The user of a lighter changes its flint from below, with a coin up to 1.7 mm thick, by removing this part. It closes the flint tube and carries the flint's spring. From the tube's lower end, the tube is open at 3 mm for 1.7 mm and then tapped M3 x 0.5 up to 6 mm. The spring, 1.7 mm inside and 2.4 mm outside, must rest 5 mm up, pushes down with 4.7 N, and has to come out together with the part. Below the tube's end there is a recess 2.3 mm deep above the table, with a free circle of 8.4 mm between other screw heads. It will be turned often by untrained hands. 100,000 a year.

A coin needs a wide slot and some leverage, so the head takes most of the free circle: 7.5 mm across and 2 mm high, which keeps it 0.3 mm off the table. The slot is 1.8 mm wide and 1.1 mm deep, and 0.9 mm of head remains above it.

The shank is 5 mm long, so its end puts the spring at the right height. It meets the tube's thread over 3.3 mm, ample for 4.7 N and for careless turning. A pilot 1.8 mm across and 2.5 mm long goes on into the spring, which is 0.1 mm tighter and holds on to it.

It is cold-headed from C260 brass wire, with the pilot extruded and the head upset, and the thread is rolled. The first 1.2 mm under the head stays plain at the blank's 2.7 mm, where the tube has no thread.

The model, in CadQuery:

```python
"""Flint screw."""

import cadquery as cq

PILOT_D = 1.8
PILOT_L = 2.5
FLINT_THREAD = 3
FLINT_PITCH = 0.5
FLINT_SCREW_L = 5
FLINT_HEAD_D, FLINT_HEAD_H, COIN_SLOT, COIN_DEEP = 7.5, 2, 1.8, 1.1  # takes coins to 1.7 thick
TANK_D = 16
RELIEF = 1.2
EDGE = 0.2

screw = (
    cq.Workplane("XY")
    .circle(FLINT_HEAD_D / 2)
    .extrude(-FLINT_HEAD_H)
    .faces("<Z")
    .edges()
    .fillet(EDGE)
    .faces(">Z")
    .workplane()
    .circle((FLINT_THREAD - 0.65 * FLINT_PITCH) / 2)
    .extrude(RELIEF)
    .faces(">Z")
    .workplane()
    .circle(FLINT_THREAD / 2)
    .extrude(FLINT_SCREW_L - RELIEF)
    .faces(">Z")
    .workplane()
    .circle(PILOT_D / 2)
    .extrude(PILOT_L)
)

slot = cq.Workplane("XY", origin=(0, 0, -FLINT_HEAD_H)).box(TANK_D, COIN_SLOT, 2 * COIN_DEEP)

result = screw.cut(slot)
```
